On the outer side of a gimbal's yoke arm, a joint's encoder and a loop of cables lie open. They need protection from rain, sun and fingers. Datum: joint axis, z outward from the arm's round end face, x along the arm.

- The arm's round end is 54 mm in diameter, at z = 0. From x = 27.5 the arm is 30 mm wide, with its face at z = 5.2.
- That face has M2.5 threads at (32, ±11), and an open pocket 22 mm wide from x = 38 to 69.8.
- Encoder cap: 29 mm in diameter, 8.9 high. Four screw heads around it reach radius 20.3 and z = 5.5.
- Six thin cables rise from the pocket, up to z = 15.6 and within y = ±5. Four dive beside the cap at x = 17.5, and two into the hole on the axis.
- 100 a year.

The shape is a shallow can, a duct and a flange at two levels. At 100 a year it isn't worth a mould, so I print it in ASA, which stands sun and rain. The wall is 1.5 mm, but in the duct's sloping back it runs from 1.2 mm above the flange to 1.7 mm at the roof.

The can is 54 mm across, like the arm's end, and 10.9 high. That leaves 0.5 mm over the encoder cap. Its side slopes in to 32.5 mm at the top and still clears the screw heads.

Only the cables need more height. A duct 15 mm wide rises over them to 17.4 mm, 0.3 mm above the highest one inside. Its back slopes down to the arm, as the cables do.

The flange is 2 mm thick and 30 wide, and runs to x = 72.8, so it shuts the pocket with 3 mm of overlap. Two M2.5 screws hold it. It is printed standing on its rim, with supports under flange and roof.

Can, duct and flange alone wouldn't keep the rain out. Between the can and the arm's step at x = 27.5 the duct would have no floor for 3 mm, and a gap under the flange, 5 mm wide at the flange's edges, would lead there from both sides. So a block fills that gap over the flange's whole width of 30 mm, from the can's side out to x = 27.3 and from z = 0 up to the flange at z = 5.2. A narrower one would leave a cup on the arm's upper side, where rain stands. A bead of sealant closes the last 0.2 mm to the step.

The model, in CadQuery:

```python
"""Tilt cover. Keeps rain and fingers off the tilt encoder and the loop of the cables"""

import cadquery as cq

CLEAR = {2.5: 2.9, 3: 3.4, 4: 4.5, 5: 5.5}
ROLL_Y = 50.5
TILT_Y = -55
JOINT_D = 54
BAND_L = 21.5
TAIL_END = 33.5
TILT_SHORTER, TILT_LINK_T, TILT_LIP = 9, 7, 1.5  # the tilt joint has one bearing, and the idler is its second
BEARING_W = 5
BEARING_Z = (19.5, 28.5)
CAP_H = 12.7
CAP_GAP = 0.2  # a link is this much thicker than the tail is long, so that the cap clamps it
LINK_T = TAIL_END - BAND_L + CAP_GAP
TILT_TAIL = (BAND_L, BAND_L + TILT_LINK_T - CAP_GAP, BEARING_Z[0] + BEARING_W + TILT_LIP)
TILT_CAP_H = TAIL_END + CAP_H - TILT_SHORTER - TILT_TAIL[1]
CUP_FACE = -9.5
YOKE_H = 30
YOKE_T = LINK_T
BEAM_Y = ROLL_Y + CUP_FACE - YOKE_T
BEAM_REBATE = 1

YOKE_REACH = BEAM_Y + BEAM_REBATE - TILT_Y
ARM_POCKET = (38, YOKE_REACH - 15, 22)
ARM_STEP_X, ARM_STEP_H = JOINT_D / 2 + 0.5, YOKE_T - TILT_LINK_T
TILT_COVER_WALL, TILT_COVER_SIDE, TILT_COVER_H, TILT_COVER_TOP, TILT_COVER_FLANGE = 1.5, 3.5, TILT_CAP_H + 2, 32.5, 2
DUCT_FRONT, DUCT_SLOPE, DUCT_W, DUCT_H = -4.5, (26, 56), 15, TILT_CAP_H + 8.5
TILT_COVER_HOLES = [(32, y) for y in (-11, 11)]


def can_and_duct(wall):
    """The can with its duct, as a solid that lies the wall inside the outer faces."""
    side, top = JOINT_D / 2 - wall, TILT_COVER_H - wall
    can = (
        cq.Workplane("XZ")
        .polyline([(0, 0), (side, 0), (side, TILT_COVER_SIDE - wall / 2), ((TILT_COVER_TOP - wall) / 2, top), (0, top)])
        .close()
        .revolve(360, (0, 0), (0, 1))
    )
    front, roof = DUCT_FRONT + wall, DUCT_H - wall
    duct = (
        cq.Workplane("XZ")
        .polyline([(front, ARM_STEP_H), (DUCT_SLOPE[1] - 2 * wall, ARM_STEP_H), (DUCT_SLOPE[0] - wall / 2, roof), (front + 3, roof), (front, roof - 3)])
        .close()
        .extrude(DUCT_W / 2 - wall, both=True)  # duct over the cables
    )
    return can.union(duct)


flange = (
    cq.Workplane("XY", origin=(0, 0, ARM_STEP_H))
    .box(ARM_POCKET[1] + 3, YOKE_H, TILT_COVER_FLANGE, centered=(False, True, False))
    .edges("|Z")
    .fillet(3)
)
# fills the gap between can and step, against rain; the can is hollowed below
filler = cq.Workplane("XY").box(ARM_STEP_X - 0.2, YOKE_H, ARM_STEP_H, centered=(False, True, False))
holes = (
    cq.Workplane("XY", origin=(0, 0, ARM_STEP_H))
    .pushPoints(TILT_COVER_HOLES)
    .circle(CLEAR[2.5] / 2)
    .extrude(TILT_COVER_FLANGE)
)

cover = (
    flange.union(filler)
    .union(can_and_duct(0))
    .cut(can_and_duct(TILT_COVER_WALL))
    .cut(holes)
)

result = cover
```
